The litter drawer of a beach robot is a trough bent from 2 mm aluminium, open at its front. This part closes that end up to the height at which a conveyor drops litter in.

- Inside the trough: 568 mm wide, with bends of 4 mm inner radius between floor and sides.
- Top edge 75 mm above the trough's inner floor; the conveyor passes above it.
- A strip brush in a flanged holder stands on the top edge. Three M5 screws hold it, at -200, 0 and +200 mm from the middle and 61 mm above the inner floor.
- The drawer carries 30 kg of wet, sandy litter, which slides against this end when the drawer is pulled out.
- It must be joined permanently to the trough.
- Sixty a year.

Litter pushes on this end and the brush pulls at its top edge, which has no fold to stiffen it. I therefore make it from 3 mm sheet, thicker than the trough. Aluminium 5052 matches the trough, so it can be welded in along floor and sides and powder coated with it.

The blank is a flat rectangle, 568 x 75 mm, laser cut. Its corners have a radius of 4.5 mm, so the lower two sit in the trough's 4 mm bends without fouling. The upper two are the same and leave no sharp point.

Three 5.5 mm holes take the brush's M5 screws. They are 14 mm below the top edge. The long edges are broken by 0.3 mm for the hands that empty the drawer.

The model, in build123d:

```python
"""Bin lip."""

import collections
from build123d import *

CLEAR = {3: 3.4, 4: 4.5, 5: 5.5, 6: 6.6, 8: 9, 10: 11, 12: 13.5, 16: 17.5}  # ISO 273
EDGE_BREAK, SHORT_EDGE = 0.3, 30  # brushed onto the cut edges of long blanks, and drawn where a hand meets them
SKIN = 2
SKIN_R = 4
BIN_HALF = 286
BIN_FLOOR = 88
BIN_LIP = 165
BIN_END_T = 3
BRUSH_BOLT_X = (-200, 0, 200)
BRUSH_BOLT_DOWN = 14
CUT = Mode.SUBTRACT


def cut_edges(sheet, shortest=SHORT_EDGE):
    """The edges that the laser leaves round both faces of a flat or bent sheet."""
    beside, flats = collections.defaultdict(list), sheet.faces().filter_by(GeomType.PLANE).sort_by(SortBy.AREA, reverse=True)
    for face in sheet.faces():
        for edge in face.edges():
            beside[edge].append(face)
    skins, found = [flats[0], next(f for f in flats if f.normal_at().dot(flats[0].normal_at()) < -0.9999)], ShapeList()
    for face in skins:
        for edge in face.edges():
            for other in (f for f in beside[edge] if f not in skins):
                if other.normal_at(edge @ 0.5).dot(face.normal_at(edge @ 0.5)) > 0.999:
                    skins.append(other)
                elif edge.length > shortest and not edge.is_closed:  # round holes and short edges are drawn square
                    found.append(edge)
    return found


brushed = True
top = BIN_LIP
screw = 5
xs = BRUSH_BOLT_X
z = BIN_LIP - BRUSH_BOLT_DOWN
brushed = brushed

with BuildPart() as end:
    with BuildSketch() as sketch:
        Rectangle(2 * (BIN_HALF - SKIN), top - BIN_FLOOR - SKIN, align=(Align.CENTER, Align.MIN))
        fillet(sketch.vertices(), SKIN_R + 0.5)
        with Locations(*[(x, z - BIN_FLOOR - SKIN) for x in xs]):
            Circle(CLEAR[screw] / 2, mode=CUT)
    extrude(amount=BIN_END_T)
    if brushed:
        chamfer(cut_edges(end.part), EDGE_BREAK)

result = end.part
```
